Design the piece from which a 177 kg ocean instrument frame hangs. It spans two 10 mm steel posts at 294 mm centres. Taking the post tops as zero, two 10 mm side plates meet it at mid-span, at right angles, from −80 to −10 mm. The sling's shackle has a 16 mm pin, a 26 mm jaw and 32 mm round ears, with 61 mm from pin centre to the inside of its bow. It pulls 3.5 kN upward, or 2.5 kN leaning 40° in the plane of the posts. The frame works in seawater, and two are built each year.

Everything around this piece is welded steel in seawater, so it is one laser-cut profile in 10 mm 316 plate.

A beam 70 mm deep and 284 mm long fits between the posts' faces and matches the side plates. Taken as simply supported, it carries 1,750 N × 110 mm at the tongue's edge: 192,500 / 8,167 = 24 N/mm².

The tongue is 64 mm wide and ends in a 32 mm radius. Its 22 mm hole takes the 16 mm pin with room to swing. The net section beside the hole is 42 × 10 mm, or 8 N/mm² at 3.5 kN.

The hole's centre stands 40 mm above the beam. With the pin at the top of the hole, the shackle's ears clear the side plates by 27 mm. The leaning pull has a 1.6 kN side component, which bends the tongue's root by about 9 N/mm². Fillets of 15 mm lead it into the beam.

CAD program (FreeCAD, mm):

```python
"""Lifting eye. Y points up from the beam's underside, which lies 80 mm below the post tops; Z runs through the plate."""

import math

import FreeCAD as App
import Part
from FreeCAD import Vector

THIN_ROD = 10
SPINE_R = 147
EYE_T = 10
EYE_BEAM = 70
EYE_H = 110
EYE_R = 32
EYE_HOLE = 22
EYE_REACH = SPINE_R - THIN_ROD / 2
FILLET_R = 15

# Fillets between the beam and the upright
fillet_x = EYE_R + FILLET_R
fillet_y = EYE_BEAM + FILLET_R
mid_x = fillet_x - FILLET_R * math.sqrt(0.5)
mid_y = fillet_y - FILLET_R * math.sqrt(0.5)

beam = Part.makePolygon([
    Vector(-fillet_x, EYE_BEAM, 0),
    Vector(-EYE_REACH, EYE_BEAM, 0),
    Vector(-EYE_REACH, 0, 0),
    Vector(EYE_REACH, 0, 0),
    Vector(EYE_REACH, EYE_BEAM, 0),
    Vector(fillet_x, EYE_BEAM, 0),
])
upright = [
    Part.Arc(Vector(fillet_x, EYE_BEAM, 0), Vector(mid_x, mid_y, 0), Vector(EYE_R, fillet_y, 0)),
    Part.LineSegment(Vector(EYE_R, fillet_y, 0), Vector(EYE_R, EYE_H, 0)),
    Part.Arc(Vector(EYE_R, EYE_H, 0), Vector(0, EYE_H + EYE_R, 0), Vector(-EYE_R, EYE_H, 0)),
    Part.LineSegment(Vector(-EYE_R, EYE_H, 0), Vector(-EYE_R, fillet_y, 0)),
    Part.Arc(Vector(-EYE_R, fillet_y, 0), Vector(-mid_x, mid_y, 0), Vector(-fillet_x, EYE_BEAM, 0)),
]
outline = Part.Wire(beam.Edges + [curve.toShape() for curve in upright])

eye = Part.Face(outline).extrude(Vector(0, 0, EYE_T))
eye = eye.cut(Part.makeCylinder(EYE_HOLE / 2, EYE_T, Vector(0, EYE_H, 0)))

result = eye
Part.show(result)
```
